- Holds the battery and a power board inside the forearm of an arm prosthesis. 100 a year.
- Datum: the flat rear face of a 41.5 mm metal cap, and its axis. Two M2.5 threads in the cap lie at x = ±17.5 mm.
- A connector floats in the cap by a 17 mm flange, with 0.4 mm of side play. The holder must keep it in. Its 7.6 mm body stands 7 mm out of the face; its wires leave sideways, 5 mm from the face, toward the board.
- Battery: 12.5 × 34 × 52 mm, 52 g, slid in from the rear and released without tools.
- Board: 36 × 38 × 1.6 mm, parallel to the battery's broad side, on two M2 screws 29 mm apart, with 3 mm of air beneath.
- The loaded holder enters through a 44.4 mm bore. The wearer's inner socket begins 68 mm from the face.
- Sweat-damp air, 5 to 35 °C.

The 44.4 mm bore governs the shape. A sleeve with 1.5 mm walls and 0.3 mm of play round the pack is 37.6 mm wide; set 2.7 mm off the axis, its corners lie on a 43.3 mm circle and leave room for the board above.

I print it in ASA, lying on its side so that the layers run along the latch tongue. The 2.5 mm flange has a 15 mm hole: the wires pass, but the connector's 17 mm flange can't, even pushed 0.4 mm aside.

The pack starts 9 mm from the face, 2 mm behind the connector's body, and the roof is open there for the wires. A tongue 10 mm wide runs on from the floor. Behind the pack's end its barb rises 1.1 mm above the floor, more than the pack's 0.6 mm of play, and is bent down by a finger to free the pack. It ends 64.3 mm from the face.

Two 6 mm bosses on the roof take melted-in M2 inserts and hold the board 3.65 mm clear.

The part in CadQuery (millimetres):

```python
"""Battery cradle. A sleeve for the pack on a flange, with a barbed tongue in its floor and bosses for the power board on its roof.

z runs to the rear along the cap's axis; the cap's rear face, the datum, lies at z = 112. The board is on the +x side."""

import cadquery as cq

CLEAR = {2: 2.2, 2.5: 2.7, 3: 3.4}
LEAD_IN = 0.5
PRINT_GAP = 0.3
SEAM = 0.2
BOARD_BOSS = (5, 1)
CAP_END = 112
CRADLE_SCREWS = [(-17.5, 0), (17.5, 0)]
BATTERY, BATTERY_AT = (12.5, 34, 52), (-2.7, 121)
CRADLE_WALL, CRADLE_FLANGE, CRADLE_D, CRADLE_HOLE, CRADLE_END, CRADLE_TONGUE, BARB, BARB_LENGTH = 1.5, 2.5, 43.6, 15, 156, 10, 0.8, 3
POWER_BOARD_AT = (9, 147)
POWER_BOARD_HOLES = [(-14.5, -6), (14.5, -6)]
FAR = 150  # past everything that is cut
POWER_BOARD_SEAT = cq.Plane(origin=(POWER_BOARD_AT[0], 0, POWER_BOARD_AT[1]), xDir=(0, -1, 0), normal=(1, 0, 0))


def block(xs, width, zs):
    """A box between limits in x and z, centred across y."""
    return cq.Workplane("XY", origin=(xs[0], 0, zs[0])).box(
        xs[1] - xs[0], width, zs[1] - zs[0], centered=(False, True, False)
    )


thick, wide, long_ = BATTERY
middle, start = BATTERY_AT
floor, roof, end = middle - thick / 2 - PRINT_GAP, middle + thick / 2 + PRINT_GAP, start + long_ + PRINT_GAP

cradle = (
    cq.Workplane("XY", origin=(0, 0, CAP_END))
    .circle(CRADLE_D / 2)
    .extrude(CRADLE_FLANGE)
    .union(block((floor - CRADLE_WALL, roof + CRADLE_WALL), wide + 2 * (PRINT_GAP + CRADLE_WALL), (CAP_END, CRADLE_END)))
    .cut(block((floor, roof), wide + 2 * PRINT_GAP, (start, 2 * FAR)))
    .cut(block((floor, FAR), wide - 2 * CRADLE_WALL, (CAP_END + CRADLE_FLANGE, start)))
)

# passes the connector's body and its wires
cradle = cradle.cut(cq.Workplane("XY").circle(CRADLE_HOLE / 2).extrude(CAP_END + CRADLE_FLANGE))
cradle = cradle.cut(
    cq.Workplane("XY").pushPoints(CRADLE_SCREWS).circle((CLEAR[2.5] + SEAM) / 2).extrude(FAR)
)

barb = [(floor - CRADLE_WALL, end), (floor + PRINT_GAP + BARB, end), (floor + PRINT_GAP + BARB, end + LEAD_IN), (floor, end + BARB_LENGTH), (floor - CRADLE_WALL, end + BARB_LENGTH)]
cradle = cradle.union(block((floor - CRADLE_WALL, floor), CRADLE_TONGUE, (CRADLE_END, end)))
cradle = cradle.union(cq.Workplane("XZ").polyline(barb).close().extrude(CRADLE_TONGUE / 2, both=True))

board_holes = cq.Workplane(POWER_BOARD_SEAT).pushPoints(POWER_BOARD_HOLES)
cradle = cradle.union(board_holes.circle((BOARD_BOSS[0] + 1) / 2).extrude(roof - POWER_BOARD_AT[0]))
board_holes = cq.Workplane(POWER_BOARD_SEAT).pushPoints(POWER_BOARD_HOLES)
cradle = cradle.cut(board_holes.circle(3 / 2).extrude(roof - POWER_BOARD_AT[0]))

result = cradle
```
